- Carries one roller of a cash drawer and guides the drawer sideways. Four per product, 120,000 a year.
- The roller turns on a 696 ball bearing: bore 6, outside 15, width 5; inner ring 8.9 across. Its tyre is 6.4 wide, centred on the bearing.
- Mounts in a 4.2 mm hole, in either a 1.2 mm steel wall or a 3 mm plastic one, with a 12 x 1 washer on each face and an M4 nut 5 high behind.
- Datum: the washer's face on the roller side. The tyre must stay 0.5 mm off the wall, 1 mm behind the datum.
- The part that slides past is 7.7 mm in front of the datum. The axle's end should guide it with about 0.7 mm of play.
- Load: 50 N across the bearing, for 1,000,000 openings. It can be gripped only from the roller's side.

At 120,000 a year this is a cold-headed piece in C10C, with a rolled M4 thread. Only the bearing seat and its relief need more. The relief is an undercut, which heading can't form, so it is turned. The seat is ground to 6.005 mm js6, which is 0.001 to 0.017 mm tight in the bore, and masked when the rest is zinc plated.

The seat and its relief are 5.5 mm long, so a bearing pushed up to the head stands 0.5 mm off the washer and the tyre 0.8 mm off the wall. A relief 0.8 mm wide under the head lets the grinding wheel run out. The head is 8.5 mm across, inside the inner ring's 8.9 mm, so it can't rub the turning ring. It is 1.5 mm thick and ends 7.0 mm from the datum: 0.7 mm of play.

The thread is 11 mm long. Plastic wall, two washers and nut need 10. With 50 N acting 4 mm from the wall, the 3.1 mm thread core sees about 68 MPa. A 3 mm hexagon socket in the head holds the axle while the nut is tightened.

CAD program (CadQuery, mm):

```python
"""Axle."""

import math

import cadquery as cq

AXLE_D, AXLE_L, AXLE_THREAD, AXLE_HEAD, AXLE_KEY = 6, 5.5, 11, (8.5, 1.5), (3, 2.5)
AXLE_SEAT, AXLE_RELIEF = AXLE_D + 0.005, (5.8, 0.8)  # ground for a 696 bearing, at the middle of k6; the relief's diameter and width

axle = (
    cq.Workplane("XY")
    .circle(2)
    .extrude(-AXLE_THREAD)
    .faces(">Z")
    .workplane()
    .circle(AXLE_SEAT / 2)
    .extrude(AXLE_L - AXLE_RELIEF[1])
    .faces(">Z")
    .workplane()
    .circle(AXLE_RELIEF[0] / 2)
    .extrude(AXLE_RELIEF[1])
    .faces(">Z")
    .workplane()
    .circle(AXLE_HEAD[0] / 2)
    .extrude(AXLE_HEAD[1])
    .faces(">Z")
    .workplane()
    .polygon(6, AXLE_KEY[0] / math.cos(math.pi / 6))
    .cutBlind(-AXLE_KEY[1])
)

result = axle
```
